To spot stairs, a delivery robot carries a depth camera that looks 40° below level. The camera is 60 × 15 mm and 10 mm deep, weighs 18 g, and has two M3 threads in its back, 45 mm apart. Its holder goes on an upright steel frame with two M4 nuts, also 45 mm apart. From the line through these nuts, the middle of the camera's back must lie 21.4 mm up and 9.1 mm out from the frame's face. Below the camera a plastic cover leaves 5 mm in front of that face. The aim must survive sill shocks and a change of camera. Yearly need: 1,000.

With a load of 18 g, strength is no issue; the bracket has to hold an angle. One bend in 2 mm DC01 sheet does that, and the angle is set at the press, with nothing to adjust.

The foot is 20 mm high and lies flat on the frame. With the 2.2 mm head of an M4 button screw it takes 4.2 of the 5 mm under the cover. From the bend the seat leans out by 40° and ends level with the camera's upper edge. The width of 60 mm matches the camera.

The foot's holes are 4.3 mm. Their play lets the camera roll by at most 0.3 / 45, or 0.4°. The camera's own holes are 3.4 mm and add up to 0.5°. Its screws go in from behind, so the camera is fitted before the bracket goes on the frame. Laser-cut edges are tumbled smooth, then the part is zinc plated.

CAD program (CadQuery, mm):

```python
"""Upper camera bracket, drawn where it sits in the robot: z = 0 is the floor, and y points out of the frame.
The frame's face lies at y = 224, the line through its two nuts at z = 767.9."""

from math import cos, radians, sin, tan
import cadquery as cq

SIDES = (1, -1)
WALL = 3
CLEAR, CLOSE = {3: 3.4, 4: 4.5, 6: 6.6}, {4: 4.3, 8: 8.4}  # screw holes to ISO 273, medium and fine
BROW_Z, BROW_TILT = 780, -40
DEPTH_CAMERA = (60, 15, 10)
CAMERA_SCREWS = [(s * 22.5, 0) for s in SIDES]
CAMERA_GAP, CAMERA_KNEE, CAMERA_FOOT, CAMERA_FOOT_SCREW = 1.5, 11, 20, 13  # gap from camera to cover; from the bend to the camera's middle, to the foot's end and to the foot's screws
FRAME_T = 2
BAY_REAR = 222
RIGHT = (1, 0, 0)

CAMERA_FOOT_Y, CAMERA_BACK = BAY_REAR + 2 * FRAME_T, WALL + CAMERA_GAP + DEPTH_CAMERA[2]

out, up = cos(radians(BROW_TILT)), sin(radians(BROW_TILT))
seat = cq.Plane(
    origin=(0, CAMERA_FOOT_Y + CAMERA_KNEE * abs(up), BROW_Z - CAMERA_BACK * up),
    xDir=RIGHT,
    normal=(0, out, up),
)

# The height of the bend; the foot runs down from there
knee = seat.toWorldCoords((0, CAMERA_KNEE, 0)).z
foot_holes = [(x, knee - CAMERA_FOOT_SCREW) for x, _ in CAMERA_SCREWS]

tip = seat.toWorldCoords((0, -DEPTH_CAMERA[1] / 2, 0))
tip_back = seat.toWorldCoords((0, -DEPTH_CAMERA[1] / 2, -FRAME_T))
inner = (CAMERA_FOOT_Y, knee)
outer = (CAMERA_FOOT_Y - FRAME_T, knee + FRAME_T * tan(radians(abs(BROW_TILT) / 2)))

# Sheet bent to an inside radius of its own thickness
bracket = (
    cq.Workplane("YZ")
    .polyline([
        (CAMERA_FOOT_Y, knee - CAMERA_FOOT),
        inner,
        (tip.y, tip.z),
        (tip_back.y, tip_back.z),
        outer,
        (CAMERA_FOOT_Y - FRAME_T, knee - CAMERA_FOOT),
    ])
    .close()
    .extrude(DEPTH_CAMERA[0] / 2, both=True)
    .edges(cq.selectors.NearestToPointSelector((0, *inner)))
    .fillet(FRAME_T)
    .edges(cq.selectors.NearestToPointSelector((0, *outer)))
    .fillet(2 * FRAME_T)
)

camera_holes = cq.Workplane(seat).pushPoints(CAMERA_SCREWS).circle(CLEAR[3] / 2).extrude(-FRAME_T)
frame_holes = (
    cq.Workplane("XZ", origin=(0, CAMERA_FOOT_Y, 0))
    .pushPoints(foot_holes)
    .circle(CLOSE[4] / 2)
    .extrude(FRAME_T)
)

result = bracket.cut(camera_holes).cut(frame_holes)
```
